Where a folding arm joins the body of a small quadcopter, its leads must be held so that folding never tugs at their plug. Three wires of 0.7 mm and a 0.5 mm lamp lead run together there, about 1.6 mm across when packed tight; in one arm of the four a 0.8 mm coaxial lead joins them and makes it about 1.8 mm.

Take the floor of the hull's pocket as datum. The pocket is 4.1 mm across the leads and 2.7 mm along them, and 3.45 mm deep. The bundle passes 6.85 mm above its floor, and the shell's ceiling is 9.2 mm above it at the front arms and 10 mm at the rear ones. The assembler lays the leads in by hand from above, with their plugs already on. Insulation mustn't be cut. There are four in each aircraft, 240,000 a year.

Plugs are already fitted, so the leads can't be threaded through a closed hole. The clamp is a small silicone block with a 1.4 mm bore and a 0.6 mm slit above it. The wires are pressed down through the slit into the bore, which has no edge that could cut. In three of the four arms the leads pack into 1.6 mm, so a 1.7 mm bore would leave them 0.1 mm loose, and folding could tug at the plug. A bore of 1.4 mm is 0.2 mm smaller than their bundle, and squeezes even the three wires alone, 1.5 mm across. The lamp lead is thinner than the slit, so it goes in first, under the wires. Silicone also stretches for the one arm with an extra lead, whose bundle is 0.4 mm wider than the bore.

The block is 4.4 × 3.0 mm for a pocket of 4.1 × 2.7 mm, so it holds by its own squeeze and needs neither glue nor screw. It's 9.05 mm tall, which leaves 0.15 mm under the front ceiling and 0.95 mm under the rear one, so it can't climb out of its 3.45 mm deep pocket once the shell is on.

The section is the same along its whole length. It's pressed lying on its face, with bore and slit along the pull of the mould.

CAD program (FreeCAD, mm):

```python
"""Wire clamp. The arm's wires are pressed through its slit into the bore, which grips them."""

import FreeCAD as App
import Part
from FreeCAD import Vector

STOUT = 1.35
SEAM = 43.6
CLAMP_Z = 51.8
CLAMP_L = 3
CLAMP_W = 4.4
CLAMP_BORE = 1.4  # the leads pack into 1.6, the three wires alone into 1.5

high = CLAMP_Z - SEAM - STOUT
clamp = Part.makeBox(CLAMP_L, CLAMP_W, high + CLAMP_W / 2, Vector(-CLAMP_L / 2, -CLAMP_W / 2, 0))
bore = Part.makeCylinder(CLAMP_BORE / 2, CLAMP_L + 2, Vector(-CLAMP_L / 2 - 1, 0, high), Vector(1, 0, 0))
slit = Part.makeBox(CLAMP_L + 2, 0.6, CLAMP_W, Vector(-CLAMP_L / 2 - 1, -0.3, high))
clamp = clamp.cut(bore).cut(slit).removeSplitter()

result = clamp
Part.show(result)
```
